First reduction after the motor in a 24-hour clock train, one per timer, 200,000 a year. Heights are from this gear's underside.

- Axle: steel, 1.0 mm, fixed. The gear turns freely on it and rests on a boss 3 mm across.
- Motor pinion: 9 teeth, module 0.4, 20 degrees, profile shift +0.5, 6.8 mm away, teeth up to 1.7; 375 rpm and 0.02 mN m. The ratio must be 25 to 9.
- Next wheel: 48 teeth, module 0.4, shift -0.5, on a parallel axle 11.2 mm away, from 2.0 to 3.5. The ratio must be 48 to 8.
- Another gear starts on the same axle at 4.0.
- Years of continuous running, without service.

At 135 rpm and under 0.1 mN m the load is tiny; friction and a clean mesh matter more. Acetal runs on steel without oil, and one precision moulding makes wheel and pinion concentric.

The wheel has 25 teeth and is 1.5 mm thick, which keeps it 0.5 mm below the next wheel. The pinion on top has 8 teeth and ends at 3.9, 0.1 mm short of the next gear on the axle.

So few teeth would be undercut at standard proportions. The pinion is shifted by +0.5 and the wheel by -0.5, matching their partners, so both centre distances stay standard. The pinion's tips are cut back.

The bore is 1.05 mm, for 0.05 mm of play. A ring 0.4 mm deep is sunk into the wheel's back. It takes the gate's pip, and leaves a hub 2.7 mm across as the only face that rubs on the boss.

The part in FreeCAD (millimetres):

```python
"""First gear. A wheel with a pinion on top, free on its axle."""

import FreeCAD as App
import Part
from FreeCAD import Vector
from math import acos, cos, degrees, pi, radians, sin, tan

MODULE, SHIFT, BACKLASH, PRESSURE_ANGLE = 0.4, 0.5, 0.08, 20
FIRST_TEETH = 25
PINION_TEETH = 8
GEAR_FACE = 1.5
GEAR_STEP = 2
GEAR_BORE = 1.05
GEAR_HUB_R = 1.35
RECESS_R = 3.45
GATE_R = 2.6
GATE_SINK = 0.4


def polar(r, angle):
    return Vector(r * cos(radians(angle)), r * sin(radians(angle)), 0)


def spur(teeth, shift, z0, z1, angle=90):
    """Involute teeth; a pinion has a tooth at that angle, a wheel a gap. Pinion tips are cut back."""
    pitch = MODULE * teeth / 2
    base, root, tip = pitch * cos(radians(PRESSURE_ANGLE)), pitch + MODULE * (shift - 1.25), pitch + MODULE * min(1 + shift, 1.3)
    middle = (base + tip) / 2

    def involute(r):
        return tan(acos(base / r)) - acos(base / r)

    def flank(r, side, turn):
        thick = MODULE * (pi / 2 + 2 * shift * tan(radians(PRESSURE_ANGLE))) - BACKLASH / 2
        return polar(r, turn + side * degrees(thick / 2 / pitch + involute(pitch) - involute(max(r, base))))

    edges = []
    for k in range(teeth):
        turn = angle + (k + (shift < 0) / 2) * 360 / teeth
        next_foot = flank(root, -1, turn + 360 / teeth)
        edges += [
            Part.LineSegment(flank(root, -1, turn), flank(base, -1, turn)).toShape(),
            Part.Arc(flank(base, -1, turn), flank(middle, -1, turn), flank(tip, -1, turn)).toShape(),
            Part.LineSegment(flank(tip, -1, turn), flank(tip, 1, turn)).toShape(),
            Part.Arc(flank(tip, 1, turn), flank(middle, 1, turn), flank(base, 1, turn)).toShape(),
            Part.LineSegment(flank(base, 1, turn), flank(root, 1, turn)).toShape(),
            Part.LineSegment(flank(root, 1, turn), next_foot).toShape(),
        ]
    plan = Part.Face(Part.Wire(edges))
    plan.translate(Vector(0, 0, z0))
    return plan.extrude(Vector(0, 0, z1 - z0))


def gate_recess(gear):
    """A ring sunk in a wheel's back takes the gate's pip, and leaves a hub as the thrust face"""
    ring = Part.makeCylinder(RECESS_R, GATE_SINK).cut(Part.makeCylinder(GEAR_HUB_R, GATE_SINK))
    pip = Part.makeCylinder(0.5, GATE_SINK - 0.1, Vector(GATE_R, 0, 0.1))
    return gear.cut(ring).fuse(pip)


height = 2 * GEAR_STEP - 0.1
gear = spur(FIRST_TEETH, -SHIFT, 0, GEAR_FACE)
gear = gear.fuse(spur(PINION_TEETH, SHIFT, GEAR_FACE, height))
gear = gear.cut(Part.makeCylinder(GEAR_BORE / 2, height))
gear = gate_recess(gear)

result = gear
Part.show(result)
```
